In a two-stage belt drive, this part holds the motor and the idler together and is shifted to tension the second belt. Datum: idler axis x 0, support face z 0.

- Support: flat pocket, x −112.6 to 38.4, 68 wide, corner radius 8.5; M4 threads at (−103.1, ±16) and (28.9, ±27.5). Its floor is open for the pulleys: Ø28 at x −73.8, widening in straight lines to Ø70 at x 0.
- Shift: 3 mm in all along x; the second belt pulls toward +x.
- Idler bearing: 10 × 30 × 14, lower face at z 1. It must stay put axially.
- Motor plate: 42 × 66, about x −73.8, held by M4 on 24 × 52 and itself adjustable. A Ø18.5 pulley hangs through from it.
- A Ø64 pulley turns 1.2 mm beneath the support face.
- Another pulley and its motor's shaft, at x −18.5, leave room up to z 19.5.
- Belt pull at peak: 360 N at z −23.5.
- 1,500 a year.

If the idler moved alone, tensioning the second belt would upset the first. Both axes therefore sit on one plate. It is milled from 6061-T6 flat bar, with the bearing's seat and the motor's face cut in one set-up so that the axes are parallel.

The plate is 146 × 66 × 9 mm. Its pocket is 5 mm longer, which leaves room for the 3 mm slots to be used in full. The slot screws are tightened from above.

The belt pulls 360 N at 31.5 mm below the bearing's middle, which tilts it with 11 N m. The bearing needs its full 14 mm of seat, so a boss of 37 mm rises to 18.5 mm, under the pulley above. The seat is 0.02 mm tight. A 1 mm lip below and a circlip above hold the bearing axially.

The underside is flat, because a pulley turns 1.2 mm beneath it. A 28 mm hole passes the motor's pulley in every position.

The model, in build123d:

```python
"""Roll carrier. Holds the idler and the roll motor, so that it slides to tension the second roll belt and leaves the first as it is; z = 0 is its underside.
x is counted from the arm's joint, which puts the idler's axis at x = 179.06.
Each belt is tensioned by a spring balance on a cord round its motor, and the slot screws are then tightened from above."""

import math
from build123d import *

ARM_2 = 250
CLEAR = {3: 3.4, 4: 4.5, 5: 5.5, 6: 6.6, 8: 9}
PRESS = 0.02
ROLL_HOLE = 28
BELT_PITCH = 3
FIRST_TEETH = (16, 68, 94)
SECOND_TEETH = (20, 70, 95)
IDLER_BEARING_OD = 30
IDLER_BEARING_B = 14
CIRCLIP_GROOVE = 31.4
CIRCLIP_SLOT = 1.3
CARRIER_X, CARRIER, CARRIER_T, CARRIER_H, CARRIER_LIP, CARRIER_BOSS_D = 142, (146, 66), 9, 18.5, 1, 37
CARRIER_SCREWS = [(76, -16), (208, -27.5), (208, 27.5), (76, 16)]  # behind the roll motor and ahead of the lift motor, where a straight key reaches them
SLOT_TRAVEL = 3
ROLL_PLATE_SCREWS = (24, 52)
UP = (Align.CENTER, Align.CENTER, Align.MIN)
DOWN = (Align.CENTER, Align.CENTER, Align.MAX)


def corners(size, x=0.0, y=0.0):
    return [(x + i * size[0] / 2, y + j * size[1] / 2) for i, j in ((-1, -1), (1, -1), (1, 1), (-1, 1))]


def pitch_r(teeth):
    return teeth * BELT_PITCH / (2 * math.pi)


def centres(teeth):
    """Distance between the axes at which a belt lies tight on its two pulleys."""
    small, large, distance = pitch_r(teeth[0]), pitch_r(teeth[1]), 70
    for _ in range(20):
        a = math.asin((large - small) / distance)
        distance = (teeth[2] * BELT_PITCH - math.pi * (small + large) - 2 * a * (large - small)) / (2 * math.cos(a))
    return distance


IDLER_X = ARM_2 - centres(SECOND_TEETH)
ROLL_X = IDLER_X - centres(FIRST_TEETH)
ROLL_PLATE_SPOTS = corners(ROLL_PLATE_SCREWS, ROLL_X)


def chamfered(points):
    """A closed outline; a point with a third number is cut off by a chamfer of that size."""
    out = []
    for before, point, after in zip(points[-1:] + points[:-1], points, points[1:] + points[:1]):
        if len(point) == 2:
            out.append(point)
            continue
        for other in (before, after):
            share = point[2] / math.dist(point[:2], other[:2])
            out.append((point[0] + (other[0] - point[0]) * share, point[1] + (other[1] - point[1]) * share))
    return out


def section(points):
    """The half section of a round piece, from (radius, z) points."""
    return Face(Wire.make_polygon([(r, 0, z) for r, z in chamfered(points)]))


def rounded(length, width, radius, plane=Plane.XY):
    with BuildSketch(plane) as outline:
        RectangleRounded(length, width, radius)
    return outline.sketch.face()


def level(z, up=True):
    """The plane at height z, looking up or down, with x kept."""
    return Plane((0, 0, z), (1, 0, 0), (0, 0, 1 if up else -1))


def drill(plane, spots, d, depth):
    """Holes into the face that plane lies on."""
    with Locations(*[plane.location * Pos(x, y) for x, y in spots]):
        Cylinder(d / 2, depth, align=DOWN, mode=Mode.SUBTRACT)


def slots(spots, depth):
    """Slots along x, in which a plate slides to tension its belt."""
    with BuildSketch() as cut:
        with Locations(*spots):
            SlotCenterToCenter(SLOT_TRAVEL, CLEAR[4])
    extrude(cut.sketch, amount=depth, mode=Mode.SUBTRACT)


seat, circlip = (IDLER_BEARING_OD - PRESS) / 2, CARRIER_LIP + IDLER_BEARING_B
with BuildPart() as carrier:
    extrude(rounded(*CARRIER, 7, Plane((CARRIER_X, 0, 0))), amount=CARRIER_T)
    with Locations((IDLER_X, 0)):
        Cylinder(CARRIER_BOSS_D / 2, CARRIER_H, align=UP)
    bore = [(0, 0), (seat - 2, 0), (seat - 2, CARRIER_LIP), (seat, CARRIER_LIP), (seat, circlip), (CIRCLIP_GROOVE / 2, circlip), (CIRCLIP_GROOVE / 2, circlip + CIRCLIP_SLOT),
            (seat, circlip + CIRCLIP_SLOT), (seat, CARRIER_H - 0.3), (seat + 0.3, CARRIER_H), (0, CARRIER_H)]
    revolve(Pos(IDLER_X, 0) * section(bore), Axis((IDLER_X, 0, 0), (0, 0, 1)), mode=Mode.SUBTRACT)
    drill(level(CARRIER_T), [(ROLL_X, 0)], ROLL_HOLE, CARRIER_T)
    drill(level(CARRIER_T), ROLL_PLATE_SPOTS, 4, CARRIER_T)
    slots(CARRIER_SCREWS, CARRIER_T)

result = carrier.part
```
